Design the piece that joins a hand grip to the carriage of a sliding saw, 200 a year. The datum is the axis of the 16 mm guide bar where it leaves the carriage's end face. That face is 50 mm wide and 28 mm high, centred on the bar, with M4 threads 20.5 mm to each side and 8 mm above and below. Round the bar it has a 24 mm bore with a rubber wiper that must not creep out. On top of the carriage lies a 9 mm plate, which ends 0.2 mm short of that face and rises up to 8 mm with the saw. The grip, 22 mm thick and 97 mm long, lies level 73 mm above the bar and points back over the carriage; its near end has an M6 thread. A hand may press 50 N down at the grip's far end and push 40 N along the bar. On the outer side, two rubber buffers with a 10 mm base sit 14.5 mm to each side of the bar.

Everything this piece joins lies on two parallel planes, so a flat plate is enough. I laser-cut it from 6.35 mm 6061-T6 aluminium, then drill and countersink it, and anodise it.

The lower part covers the carriage's 50 mm wide end. Its 18 mm hole clears the bar by 1 mm and overlaps the 24 mm bore, so it keeps the wiper in. Flat metal remains beside the hole for the buffers. Above, the sides taper to a 12 mm radius round the grip's axis.

With 50 N at the grip's end the plate sees 50 x 97 = 4.9 N m. Even if the countersink went right through, leaving 10.6 mm of width at the grip screw, stress would be 68 MPa, under a third of the yield strength.

The M6 hole is countersunk from the outer face, so the screw head is flush. Four 4.5 mm holes take the carriage screws.

CAD program (CadQuery, mm):

```python
"""Grip bracket, drawn lying flat: the origin is on the bar's axis at the carriage's end face, y is up (GRIP_Z too) and z points out of the carriage."""

from math import asin, cos, hypot, sin
import cadquery as cq

CLEARANCE = {3: 3.4, 4: 4.5, 5: 5.5, 6: 6.6, 8: 9.0}
SUNK_HEAD = 2.24  # ISO 10642, head over thread diameter
SIDES = (-1, 1)
BAR_D = 16
BLOCK_W = 50
BLOCK_H = 28
TOP_T = 9
BRACKET_T, BRACKET_R = 6.35, 12
BRACKET_SCREWS = [(i * 20.5, j * 8) for i in SIDES for j in SIDES]
GRIP_Z = 73

shoulder = BLOCK_H / 2 + TOP_T
reach = hypot(BLOCK_W / 2, GRIP_Z - shoulder)
lean = asin(BLOCK_W / 2 / reach) - asin(BRACKET_R / reach)
x, y = BRACKET_R * cos(lean), GRIP_Z + BRACKET_R * sin(lean)

bracket = (
    cq.Workplane("XY")
    .moveTo(-x, y)
    .lineTo(-BLOCK_W / 2, shoulder)
    .lineTo(-BLOCK_W / 2, -BLOCK_H / 2)
    .lineTo(BLOCK_W / 2, -BLOCK_H / 2)
    .lineTo(BLOCK_W / 2, shoulder)
    .lineTo(x, y)
    .threePointArc((0, GRIP_Z + BRACKET_R), (-x, y))
    .close()
    .moveTo(0, 0)
    .circle(BAR_D / 2 + 1)
    .extrude(BRACKET_T)
    .faces(">Z")
    .workplane(origin=(0, 0, BRACKET_T))
    .pushPoints(BRACKET_SCREWS)
    .hole(CLEARANCE[4])
    .pushPoints([(0, GRIP_Z)])
    .cskHole(CLEARANCE[6], round(SUNK_HEAD * 6, 2), 90)
)

result = bracket
```
